We need the side wall of a tracked spraying robot's hull, left and right, 200 a year. Measure x forward and z up from the ground.

The steel belly and tail end against its inner face, the nose mainly on its sloping front edge. Their outer line runs through (-526, 476), (-578, 424), (-578, 288), (-435.5, 145.5), (528.5, 145.5), (652, 269) and (445, 476).

Also meeting it:
- the track frame's two mounts, four M10 bolts each, 72 × 36 apart, centred on (-236, 232) and (255, 232)
- the drive housing at (452, 212): a 72 mm spigot and four M8 on a 98 mm circle, at 45°
- lid screws, M5, at z = 469 and x = -490, -152, 195, 238 and 415
- a cross strap's tongue, 12 wide and 2 thick, flush with the top edge at x = 227

Steel plates inside take the bolt loads. Rain and disinfectant reach both faces.

The bolt loads go into the plates behind, so this wall mainly has to close the hull and tie its edges together. I make it from 2 mm DC01 sheet, which welds to its steel neighbours and weighs about 5.7 kg.

It stays flat. Every bend belongs to the belly, tail and nose, so a laser cuts the whole outline and all holes in one go, and the same blank serves left and right.

The drive's hole is 72.5 mm, which leaves 0.25 mm round the spigot. M10 bolts get 11 mm holes and M8 screws 9 mm.

A 2 mm wall is too thin for a useful M5 thread, so the five lid holes are 6.4 mm, for clinch nuts pressed in before welding. The notch for the strap is 12.6 mm wide and 2 mm deep. The tongue drops in with 0.3 mm on each side and ends level with the rim, where the lid's seal passes over it. Powder coat follows once the hull is welded.

CAD program (OpenSCAD, mm):

```openscad
// Hull side.

$fn = 96;

SKIN = 2;
LID_T = 2;
RIM = 476;
FLOOR = 145.5;
TAIL = -578;
TAIL_BEVEL = 52;
TAIL_FOOT = 288;
CHIN = [652, 269];
BROW_X = CHIN[0] - (RIM - CHIN[1]);
SIDE_VIEW = [
    [TAIL + TAIL_BEVEL, RIM],
    [TAIL, RIM - TAIL_BEVEL],
    [TAIL, TAIL_FOOT],
    [TAIL + TAIL_FOOT - FLOOR, FLOOR],
    [CHIN[0] - CHIN[1] + FLOOR, FLOOR],
    CHIN,
    [BROW_X, RIM]
];
REAR_LID = [TAIL + TAIL_BEVEL - 3, 226];
FRONT_LID = [228, 438];
LID_SCREW_Z = 469;
REAR_LID_SCREWS = [-490, -152, 195];
FRONT_LID_SCREWS = [238, 415];
SEAM_X = (REAR_LID[1] + FRONT_LID[0]) / 2;
SEAM_TAB = 12;
SPROCKET = [452, 212];
TUBE = 40;
BEAM_Z = 180;
OUTRIGGERS = [-236, 255];
OUTRIGGER_Z = BEAM_Z + TUBE;
FLANGE_BOLTS = [72, 36];
FLANGE_Z = OUTRIGGER_Z + 12;
HOUSING_PILOT = 72;
HOUSING_PCD = 98;
CLINCH_HOLE = 6.4;  // a clinch nut's hole

function grid(size, about = [0, 0]) =
    [for (i = [-1, 1], k = [-1, 1]) about + [i * size[0] / 2, k * size[1] / 2]];

function ring(diameter, count, start = 45, about = [0, 0]) =
    [for (k = [0 : count - 1])
        let (angle = start + 360 * k / count)
        about + diameter / 2 * [cos(angle), sin(angle)]];

module discs(centres, diameter) {
    for (c = centres)
        translate(c) circle(d = diameter);
}

// The side view, x along the hull and y up
module side_profile() {
    difference() {
        polygon(SIDE_VIEW);
        discs([for (x = concat(REAR_LID_SCREWS, FRONT_LID_SCREWS)) [x, LID_SCREW_Z]], CLINCH_HOLE);
        for (x = OUTRIGGERS)
            discs(grid(FLANGE_BOLTS, [x, FLANGE_Z]), 11);
        translate([SEAM_X, RIM])
            square([SEAM_TAB + 0.6, 2 * LID_T], center = true);  // takes the seam strap
        discs(ring(HOUSING_PCD, 4, about = SPROCKET), 9);
        discs([SPROCKET], HOUSING_PILOT + 0.5);
    }
}

module hull_side() {
    rotate([90, 0, 0])
        linear_extrude(height = SKIN, center = true)
            side_profile();
}

hull_side();
```
